A 13 mm galvanometer swings the beam mirror of a hand-held welding gun 200 times a second with up to 0.015 N·m, and the part wanted holds it in the gun's body so that the spot can be centred in both directions and then locked. Positions are from the point where the beam meets the mirror, along the galvanometer's axis and then square to it, away from the grip: its case reaches from 21 to 42 mm, with the axis 8.5 mm above a pocket's floor that has M3 threads at (17.5, 18.5) and (23.5, 11.5) and a 3 mm pin hole at (26, 16.3). Two M4 screws push in from the gun's back, 4 mm above the floor, at (34, 14.5) and (20, 24.5), and the pocket leaves 8.7 mm on the grip's side of the axis and 19 mm of height; the yearly number is 400.

Centring takes two movements. Turning the galvanometer about its own axis moves the spot along the sweep, and tilting that axis moves it across. A slit collar on a swinging foot gives both, milled from one block of 6061-T6 and anodised.

The collar is 9 mm long with a 1.8 mm wall, thin enough to close when one M3 screw pinches its 1 mm slit. It has little to hold: 0.015/0.0065 = 2.3 N at the case.

The foot is 8 mm thick and turns on a pressed 3 mm pin. The aiming screws push on its slanted back edge on either side of the pin, so one swings it each way and both together hold it. Its 3.4 mm holes leave the M3 foot screws 0.2 mm of play. At the farther one, 8.8 mm from the pin, that allows 0.2/8.8 = 1.3° each way before the screws are tightened.

The model, in build123d:

```python
"""Galvanometer clamp. A slit collar on a foot. The galvanometer is turned in it until the pilot spot passes the nozzle, and pinched;
two screws in the head's back swing the foot about its pin to set the spot's height.
The origin is where the beam meets the mirror: x runs along the galvanometer's axis, y toward the grip, so that places away from the grip
have a minus here, and z up, with the pocket's floor at -8.5."""

from build123d import *

CUT = Mode.SUBTRACT
UP = (0, 0, 1)
LEFT = (-1, 0, 0)
CLEAR = {2.5: 2.9, 3: 3.4, 4: 4.5, 5: 5.5, 6: 6.6}  # clearance holes
DOWEL_PRESS = 0.02
GALVO_D = 13
CLAMP_Z, CLAMP_WALL, CLAMP_LUG, CLAMP_SLIT, CLAMP_SHELF = (28.5, 37.5), 1.8, (-6.5, -13.5), 1, 6
CLAMP_TOP = GALVO_D / 2 + CLAMP_WALL
CLAMP_OUTLINE = [(CLAMP_Z[0], CLAMP_TOP, 0.5), (CLAMP_Z[1], CLAMP_TOP, 0.5), (CLAMP_Z[1], -12, 1), (16.5, -27, 3), (11, -19, 3), (21, -8, 3), (CLAMP_Z[0], -8, 3.2)]
CLAMP_SCREWS, CLAMP_PINCH, CLAMP_PIVOT, CLAMP_PIN = [(17.5, -18.5), (23.5, -11.5)], (33, -9.7), (26, -16.3), (3, 10, 4)  # pin: size, long, proud
MIRROR_ROOM = (-15, 5, -8.5)


def peg(point, along, d, length, mode=Mode.ADD):
    with BuildSketch(Plane(point, z_dir=along)) as circle:
        Circle(d / 2)
    extrude(circle.sketch, length, dir=along, mode=mode)


def drill(point, along, d, depth):
    peg(point, along, d, depth, CUT)


def block(xs, ys, zs, mode=Mode.ADD, plane=Plane.XY, corner=0):
    slab([(xs[0], ys[0]), (xs[1], ys[0]), (xs[1], ys[1]), (xs[0], ys[1])], *zs, mode, plane, corner)


def outline(points, plane=Plane.XY, corner=0):
    """The sketch of a polygon. Its corners are rounded alike, or by a point's third number."""
    with BuildSketch(plane) as sketch:
        Polygon(*[p[:2] for p in points], align=None)
        for x, y, radius in [(*p, corner)[:3] for p in points]:
            if radius:
                fillet(sketch.vertices().sort_by_distance((x, y, 0))[0], radius)
    return sketch.sketch


def slab(points, z0, z1, mode=Mode.ADD, plane=Plane.XY, corner=0):
    """An outline on the plane, extruded from z0 to z1."""
    extrude(outline(points, plane.offset(z0), corner), z1 - z0, dir=plane.z_dir, mode=mode)


floor, slit, (start, end), (near, far) = MIRROR_ROOM[2], CLAMP_SLIT / 2, CLAMP_Z, CLAMP_LUG
with BuildPart() as clamp:
    slab(CLAMP_OUTLINE, floor, CLAMP_TOP)
    block((0, start), (-30, 10), (-slit, CLAMP_TOP), CUT)
    for edge, low, high in ((far, -slit, CLAMP_TOP), (near, CLAMP_SHELF, CLAMP_TOP), (0, -slit, slit)):
        block((start, end), (-30, edge), (low, high), CUT)
    drill((end, 0, 0), LEFT, GALVO_D, end)
    for p, d in (*[(p, CLEAR[3]) for p in CLAMP_SCREWS], (CLAMP_PINCH, 3), (CLAMP_PIVOT, CLAMP_PIN[0] - DOWEL_PRESS)):
        drill((*p, floor), UP, d, -floor)
    drill((*CLAMP_PINCH, 0), UP, CLEAR[3], CLAMP_SHELF)

result = clamp.part
```
